Design the shaft that joins a gearhead to a crank arm. The gearhead has a hollow output shaft, bore 20 H7 and 69.5 mm long, with a keyway for a 6 x 6 x 40 key. Measure from the end face of that hollow shaft on the arm's side.

The arm is 10 mm steel plate with its near face at 30.5 mm. It has a 16 mm hole with a flat 6 mm from the axis, on the side toward the crank pin, and will be welded on. A 9.5 mm thick cam, bore 25.4 mm, starts at 8.5 mm and is clocked by an M5 set screw in line with the arm, on the crank pin's side.

At the gearhead's far side a second cam covers the shaft's end. Its recess is 20.1 mm across and 4 mm deep. An M8 screw and a 3 mm dowel, 7 mm off the axis toward the crank pin, hold it. The torque is 65 N m, with 330 N across the shaft at 59 mm. We need 60 a year.

Weldability and a plain round form point to S355, turned from bar.

The journal is 19.97 mm, a sliding fit in the 20 H7 bore. At its shoulder, 65 N m gives 42 MPa in torsion and 330 N x 59 mm gives 25 MPa in bending, which is low for this steel. The journal is 73 mm long, so it stands 3.5 mm out of the hollow shaft and centres the second cam, with 0.5 mm left in the recess. That cam can then be drawn against the hollow shaft and hold the crank in place.

The hub is 25.37 mm across, which gives the shoulder and carries the first cam. A short flat seats and clocks its set screw.

A 15.8 mm spigot with a flat sets the arm's angle before welding. The hub's 2 mm bevel makes room for the weld all round. Keyway, flats and dowel hole all lie in line with the arm, so both cams are timed without adjustment.

The model, in build123d:

```python
"""Crank shaft."""

from build123d import *

UP = (0, 0, 1)
ON_BASE = (Align.CENTER, Align.CENTER, Align.MIN)
PITCH = {3: 0.5, 4: 0.7, 5: 0.8, 6: 1.0, 8: 1.25, 10: 1.5, 16: 1.5}
TAP_DRILL = {3: 2.5, 4: 3.3, 5: 4.2, 6: 5.0, 8: 6.8}
RUN_OUT = 3  # pitches that a blind hole is drilled past its thread
HOLLOW_BORE = 20
ARM_T = 10
HUB_D = 25.4
HUB_L = 30.5
FIT = 0.03  # sliding fits, taken off the shaft
JOURNAL_L, SHAFT_THREAD = 73, 20
SPIGOT_D, SPIGOT_FLAT, SPIGOT_PLAY = 16, 6, 0.2
WELD_BEVEL = 2  # the weld that fills it all round is not drawn
KEY_W, KEY_L, KEY_DEPTH, KEY_AT = 6, 40, 3.5, -26  # DIN 6885
CAM_T = 9.5
CAM_AT = 8.5
HUB_FLAT, HUB_FLAT_W = 11.7, 6  # the cam's set screw bears here and clocks it
DOWEL_D = 3
DOWEL_AT = 7
DOWEL_IN = 5
LEAD_IN = 0.5


def at(point, out=UP, along=None):
    """A place whose z points out of a face."""
    return Plane(point, x_dir=along, z_dir=out).location


def on(points, out=UP):
    return Locations(*[at(point, out) for point in points])


def rod(points, way, d, length, mode=Mode.ADD):
    """A round boss from each point along a direction."""
    with on(points, way):
        Cylinder(d / 2, length, align=ON_BASE, mode=mode)


def bore(points, way, d, depth):
    rod(points, way, d, depth, Mode.SUBTRACT)


def blind_thread(points, way, size, depth):
    bore(points, way, size, depth)
    bore(points, way, TAP_DRILL[size], depth + RUN_OUT * PITCH[size])


def block(xs, ys, zs, mode=Mode.ADD):
    with Locations((xs[0], ys[0], zs[0])):
        Box(xs[1] - xs[0], ys[1] - ys[0], zs[1] - zs[0], align=Align.MIN, mode=mode)


def span(width):
    return -width / 2, width / 2


def half_section(points):
    """The (radius, z) outline of a round piece."""
    with BuildSketch(Plane.XZ) as section:
        with BuildLine():
            Polyline(*points, close=True)
        make_face()
    return section.sketch


journal, hub, spigot = (HOLLOW_BORE - FIT) / 2, (HUB_D - FIT) / 2, (SPIGOT_D - SPIGOT_PLAY) / 2
end = HUB_L + ARM_T
with BuildPart() as shaft:
    revolve(half_section([(0, -JOURNAL_L), (journal - LEAD_IN, -JOURNAL_L), (journal, LEAD_IN - JOURNAL_L), (journal, 0), (hub - LEAD_IN, 0), (hub, LEAD_IN),
                          (hub, HUB_L - WELD_BEVEL), (hub - WELD_BEVEL, HUB_L), (spigot, HUB_L), (spigot, end - LEAD_IN), (spigot - LEAD_IN, end), (0, end)]), Axis.Z)
    block((SPIGOT_FLAT - SPIGOT_PLAY / 2, hub), span(HUB_D), (HUB_L, end), Mode.SUBTRACT)
    with BuildSketch(Plane.YZ.offset(HOLLOW_BORE / 2 - KEY_DEPTH)):
        with Locations((0, KEY_AT)):
            SlotOverall(KEY_L, KEY_W, rotation=90)
    extrude(amount=KEY_W, mode=Mode.SUBTRACT)
    with Locations((0, 0, CAM_AT + CAM_T / 2)):
        block((HUB_FLAT, hub), span(HUB_D), span(HUB_FLAT_W), Mode.SUBTRACT)
    blind_thread([(0, 0, -JOURNAL_L)], UP, 8, SHAFT_THREAD)
    bore([(DOWEL_AT, 0, -JOURNAL_L)], UP, DOWEL_D, DOWEL_IN)

result = shaft.part
```
